- Job: one sheet of the ring that closes the magnetic circuit round the twelve wound teeth of a servo motor's stator.
- Teeth: 5.4 mm wide, every 30°, with flat ends 34.5 mm from the shaft axis. They are a pack of 110 sheets, 0.35 mm each; every tooth sheet gets one ring sheet.
- Coil formers: flat outer faces 33.8 mm from the axis, up to 17.4 mm wide. The finished ring slides over teeth and formers along the axis.
- Housing: aluminium bore of 76.00 mm, with only 1.3 mm of wall at four places. It is warmed to 100 °C for assembly, and retaining compound is applied.
- Load: each tooth's flux splits in two in the ring, at up to 417 Hz. Peak torque is 7.17 N m.
- Quantity: 2.2 million a year.

At 417 Hz the ring needs thin, insulated sheets, so it is M270-35A electrical steel, 0.35 mm thick. Its inner outline lies outside the tooth sheet at every point, so the same progressive die can cut it from the strip round the hole that the tooth sheet leaves.

Twelve seats, 5.46 mm wide and 34.53 mm from the axis, take the tooth ends with 0.03 mm of play a side. Between them the inside is flat, 33.9 mm from the axis, which clears the formers by 0.1 mm. A round bore that cleared the formers' corners, at about 34.9 mm, would stand off the teeth by 0.4 mm.

The narrowest back is 38.01 − 35.10 = 2.9 mm. Half a tooth is 2.7 mm, so the ring doesn't choke the flux.

The outside is 76.02 mm. That light fit centres the ring without straining the thin walls; the compound takes the torque.

The part in CadQuery (millimetres):

```python
"""Yoke lamination."""

import math
import cadquery as cq

SLOTS = 12
SHEET = 0.35
STATOR_D = 76
SHRINK = 0.02  # the fit centres and the bond holds; the housing's four thin walls bear 35 MPa, and 85 at -20 C, against a yield of 160
TOOTH_W = 5.4
TOOTH_TIP = 34.5
YOKE_FLAT = 33.9
HALF_SLOT = 180 / SLOTS
GLUE = 0.03


def polar(r, angle):
    return r * math.cos(math.radians(angle)), r * math.sin(math.radians(angle))


def slope(angle):
    return math.tan(math.radians(angle))


def turned_copies(points, count):
    """The points, repeated evenly about the origin."""
    return [polar(math.hypot(x, y), math.degrees(math.atan2(y, x)) + k * 360 / count) for k in range(count) for x, y in points]


w, tip = TOOTH_W / 2 + GLUE, TOOTH_TIP + GLUE
seat = [(YOKE_FLAT, -w), (tip, -w), (tip, w), (YOKE_FLAT, w), (YOKE_FLAT, YOKE_FLAT * slope(HALF_SLOT))]

result = (
    cq.Workplane("XY")
    .circle((STATOR_D + SHRINK) / 2)
    .polyline(turned_copies(seat, SLOTS))
    .close()
    .extrude(SHEET)
)
```
